We need the front member of the bottom of a wooden chest of drawers. It spans 1,030 mm between two upright oak sides, 20 mm thick with their grain vertical, and it must keep them from spreading. Cheaper softwood boards continue the bottom behind it. Its top is the sill that the lowest drawer slides over, 20 mm above the base frame, and it shows whenever that drawer is open.

With a child on the open drawer, the drawer's two sides press on the front edge with 600 N each, close to the case sides. Two stops, 25 mm deep, are glued on top, starting 20 mm behind the front. The base frame's ledge, 14 mm thick, is screwed up into this part with 3.5 × 30 screws, 40 mm behind the front, at the middle and 400 mm either side. The room is heated in winter and damp in summer. We make 60 a year.

The sill shows and takes the drawer's wear at its front, so this part is stained oak, while the boards behind can be softer. It is 20 mm thick to bring the sill to its height, and 80 mm deep, which puts the stops, ending at 45 mm, wholly on oak.

To hold the sides in, each end has two dovetails, 12 mm long and 24 wide at the tip with 8° flanks. They leave 8 mm of the side unbroken outside. Grain runs from side to side, so the part swells front to back along with the case sides.

A router cuts the tails. Its round cutter leaves small reliefs at their roots, and the sockets end round, so the tails are 4 mm thinner than the board and the shoulder above covers those ends. The three screws from the base reach 16 mm in, which leaves 4 mm under the sill.

CAD program (CadQuery, mm):

```python
"""Bottom front edge."""

from math import radians, tan
import cadquery as cq

WIDTH = 1070
SIDE_T = 20
LEDGE_T = 14
BOTTOM_T = 20
BOTTOM_EDGE_W = 80
TAIL_L = 12
TAIL_W = 24
TAIL_ANGLE = 8
TAIL_REBATE = 4
RELIEF_R, RELIEF_X, RELIEF_Y = 2.5, 1.55, 1.8  # the round cutter's reliefs at the roots of the tails
EDGE_TAILS = (21, 59)
BASE_SCREW_IN = 40
FRONT_SCREWS = (-400, 0, 400)
LONG_SCREW = (3.5, 30, 4, 2.4)
INNER_W = WIDTH - 2 * SIDE_T
TAIL_ROOT = TAIL_W - 2 * TAIL_L * tan(radians(TAIL_ANGLE))


def tailed_board(length, width, thick, centres):
    """A board with dovetails beyond both shoulders; their inner face is rebated, so that the shoulder covers the sockets' round ends."""
    x = length / 2
    board = cq.Workplane("XY").box(length, width, thick, centered=(True, False, False))
    for y in centres:
        tail = (
            cq.Workplane("XY")
            .polyline([
                (x, y - TAIL_ROOT / 2),
                (x + TAIL_L, y - TAIL_W / 2),
                (x + TAIL_L, y + TAIL_W / 2),
                (x, y + TAIL_ROOT / 2),
            ])
            .close()
            .extrude(thick - TAIL_REBATE)
        )
        board = board.union(tail).union(tail.mirror("YZ"))
    reliefs = (
        cq.Workplane("XY")
        .pushPoints([(u * (x + RELIEF_X), y + v * (TAIL_ROOT / 2 + RELIEF_Y)) for y in centres for u in (-1, 1) for v in (-1, 1)])
        .circle(RELIEF_R)
        .extrude(thick)
    )
    return board.cut(reliefs)


def pilots(screw, through, points):
    return cq.Workplane("XY").pushPoints(points).circle(screw[3] / 2).extrude(screw[1] - through + 0.5)


result = tailed_board(INNER_W, BOTTOM_EDGE_W, BOTTOM_T, EDGE_TAILS).cut(
    pilots(LONG_SCREW, LEDGE_T, [(x, BASE_SCREW_IN) for x in FRONT_SCREWS])
)
```
